In a carboy's tap this piece carries the lever's pull down to a rubber valve plug, and the spring's push. Heights are from the underside of the bonnet's roof.

- Roof: 3 mm thick, with a 9.2 mm hole that has flats 7.2 mm apart; the piece must not turn in it.
- Below it, a guide bore down to −16 mm, 12.2 mm wide at the roof and 12.5 mm at its lower end.
- Spring: 11.8 mm outside, 9.4 mm inside, its lower end at −14 mm when shut; 22 N, rising to 39 N.
- Lever pin: 4 mm, at +10 mm, in a slot 7.3 mm wide whose top is 4.5 mm above the pin.
- Rubber plug: snaps over a 6.8 mm knob on a 4.6 mm neck, the knob from −26 to −28.8 mm. It resists lift with 2.4 N.
- Lift 4.05 mm; it must end by 4.5 mm.
- Pushed hard against its stop, the lever bends the piece just above the roof with up to 1.2 N·m.
- 121 °C steam; 20,000 a year.

Bending governs: 1.2 N·m on a section modulus of about 64 mm³ gives 19 MPa, below PP's yield near 30 MPa. The 41 N pull adds under 2 MPa, so PP serves.

The upper part is 9 mm round with flats 7 mm apart, which key it in the roof. The flats end 4.5 mm below the roof, and their shoulders stop the lift there. A 12.1 mm collar carries the spring and runs in the guide bore; roof and collar together keep the stem upright.

It is moulded with the parting along its axis, so the 4.2 mm eye lies along the pull and needs no slide. A solid 9 mm bar would sink, so five pockets from each side leave a 2.4 mm web. Each pocket is 2.4 mm high, less than the 3 mm roof, and so never opens a way through it. The gate is on the knob, clear of the guided faces.

The part in CadQuery (millimetres):

```python
"""Stem, upright; z = 0 lies 18 mm below the underside of the bonnet's roof."""

import cadquery as cq

BONNET_TOP = 21
BONNET_T = 3
SLEEVE_BORE = 12.2
STEM_D, STEM_FLATS, STEM_WEB, STEM_COLLAR, SHANK_R, KNOB_R, KNOB_Z, KNOB_L = 9, 7, 2.4, 1.8, 2.3, 3.4, -8, 2.8
STEM_POCKETS, POCKET_PITCH, POCKET_W, POCKET_H = 5, 4, 3.6, 2.4  # each is lower than the bonnet's roof, and so never opens it
SPRING_L = 14
PIN_D = 4
FOOT_UNDER = 6.5
LIFT = 4.5
PLAY = 0.5  # between foot and bonnet when shut, so that the spring bears on the seat alone
FIT = 0.1  # play a side where moulded pieces run
DRAFT = 1
BARREL_TOP = BONNET_TOP - BONNET_T
SPRING_Z = BARREL_TOP - SPRING_L
PIN_Z = BONNET_TOP + PLAY + FOOT_UNDER
KNOB = [(SHANK_R, KNOB_Z), (KNOB_R, KNOB_Z - 0.1, 0.3), (KNOB_R, KNOB_Z - KNOB_L / 2), (KNOB_R - KNOB_L / 2, KNOB_Z - KNOB_L), (0, KNOB_Z - KNOB_L)]


def outline(*corners):
    """Returns a polygon as a sketch; a third number rounds that corner."""
    points = [corner[:2] for corner in corners]
    shape = cq.Sketch().polygon(points + points[:1])
    for x, y, radius in (corner for corner in corners if any(corner[2:])):
        shape = shape.reset().vertices(cq.selectors.NearestToPointSelector((x, y, 0))).fillet(radius)
    return shape.reset()


r, top, collar = STEM_D / 2, PIN_Z + STEM_D / 2 - 0.2, SLEEVE_BORE / 2 - FIT / 2
profile = outline((0, top), (r, top, r - 0.2), (r, SPRING_Z), (collar, SPRING_Z - 0.05, 0.3), (collar, SPRING_Z - STEM_COLLAR, 0.5),
                  (SHANK_R, SPRING_Z - STEM_COLLAR - 0.5, 1.5), *KNOB)
stem = cq.Workplane("XZ").placeSketch(profile).revolve(360, (0, 0, 0), (0, 1, 0))

# Two flats key it in the bonnet, and their shoulders end its lift
for side in (1, -1):
    stem = stem.cut(
        cq.Workplane(origin=(0, side * (STEM_FLATS + r) / 2, BARREL_TOP - LIFT))
        .box(STEM_D, r, PIN_Z, centered=(True, True, False))
    )

stem = stem.cut(
    cq.Workplane("XZ", origin=(0, 0, PIN_Z))
    .circle(PIN_D / 2 + FIT)
    .extrude(r, both=True, taper=-0.6 * DRAFT)
)

# Pockets that keep the walls even
middle = (SPRING_Z + PIN_Z - PIN_D) / 2
pocket = cq.Sketch().rect(POCKET_H, POCKET_W).vertices().fillet(0.8).reset()
for side in (1, -1):
    for i in range(STEM_POCKETS):
        z = middle + (i - (STEM_POCKETS - 1) / 2) * POCKET_PITCH
        plane = cq.Plane(origin=(0, side * STEM_WEB / 2, z), xDir=(0, 0, 1), normal=(0, side, 0))
        stem = stem.cut(cq.Workplane(plane).placeSketch(pocket).extrude(r, taper=-DRAFT))

result = stem
```
